Safety mats 14 mm thick lie in a row 8.8 m long in front of a woodworking machine, and their two long edges need a border that keeps them in line and lets feet and trolley wheels pass. The border stands on a flat concrete floor directly against the mats' edges, is screwed down and may be up to 70 mm wide; single pieces must be short enough for two people to carry. At two pieces to each edge, 120 a year are needed. On the machine's side six leads, each 12 mm thick, cross the border to the mats. Seen facing the machine, two cross the left piece, 190 and 290 mm from the joint between the pieces, and four cross the right one, 2420 to 2705 mm from it.

Feet and wheels want a ramp, and the mats want a square wall to lie against. A solid wedge gives both, and 120 pieces of 4.4 m, some 530 m a year, justify an extruded profile in 6063-T6 that is sawn to length, grooved and drilled.

The upright side is 16 mm high, so it backs the mat's full 14 mm. Behind it lies a flat of 10 mm, and then the top falls from 16 to 2 mm over 50 mm, a slope of about 16 degrees. The toe stays 2 mm thick, because a sharp edge would bend up and cut.

The profile rests on the floor over its whole width of 60 mm, so a wheel only presses on it and can't bend it. Its section is 610 mm², which makes a piece weigh about 7 kg. It is anodised, as wheels would scrape off paint.

A loose piece of 7 kg would resist a push of only some 35 N, at a friction of 0.5, so nine countersunk 6 mm floor screws hold each piece. Their 6.6 mm holes lie 25 mm from the upright side, 50 mm from both ends and at most 817 mm apart, with one in every stretch between two grooves. They are sunk 13 mm wide, and so deep that the heads lie 1 mm below the slope even at the sink's lower rim.

Nor would a solid wedge let the 12 mm leads through. Six grooves cross the piece from above, 16 mm wide, which leaves a lead 2 mm to each side. Seen from the mats, they lie 190 and 290 mm from the right end, and 2420, 2515, 2610 and 2705 mm from the left end. On the machine's side the left piece uses the first two and the right piece the other four. All pieces are made alike, and the other grooves stay empty. Feet and wheels pass over gaps as narrow as that. A lead lies on the 2 mm of metal under its groove, with its top at 14 mm, below the flat. Towards the toe the leads still stand up to 12 mm out of the slope.

Those 2 mm keep the piece whole, but two people must carry it on edge. Held at its ends, its own 70 N bend it with some 38 N m. On edge that strains the 60 x 2 mm under a groove to about 32 MPa, and 6063-T6 yields at some 170. Carried flat by its ends, the piece would kink there.

The model, in FreeCAD:

```python
"""Mat trim."""

import FreeCAD as App
import Part
from FreeCAD import Vector

MAT = (1100, 1390, 14)
MAT_TRIM = (4400, 60)
LEADS, GROOVE_W, GROOVE_FLOOR = (220, 315, 410, 505, 1910, 2010), 16, 2  # from the piece's middle; the floor under the grooves keeps it whole
SCREWS, SCREW_Y, SCREW_HOLE, SCREW_SINK = (-2150, -1350, -550, 267, 362, 457, 1210, 1960, 2150), 25, 6.6, (13, 9)  # the sink's width, and the height of the heads' tops

length, w = MAT_TRIM
top, r, sink, head = MAT[2] + 2, SCREW_HOLE / 2, SCREW_SINK[0] / 2, SCREW_SINK[1]

outline = [(0, 0), (w, 0), (w, 2), (10, top), (0, top), (0, 0)]
profile = Part.Face(Part.makePolygon([Vector(-length / 2, y, z) for y, z in outline]))
trim = profile.extrude(Vector(length, 0, 0))

cuts = []
for x in LEADS:
    cuts.append(Part.makeBox(GROOVE_W, w, top - GROOVE_FLOOR, Vector(x - GROOVE_W / 2, 0, GROOVE_FLOOR)))
for x in SCREWS:  # countersunk at 90 degrees
    neck = head - sink + r
    hole = Part.makeCylinder(r, neck, Vector(x, SCREW_Y, 0))
    cone = Part.makeCone(r, sink, head - neck, Vector(x, SCREW_Y, neck))
    bore = Part.makeCylinder(sink, top - head, Vector(x, SCREW_Y, head))
    cuts.append(hole.multiFuse([cone, bore]))

result = trim.cut(cuts).removeSplitter()
Part.show(result)
```
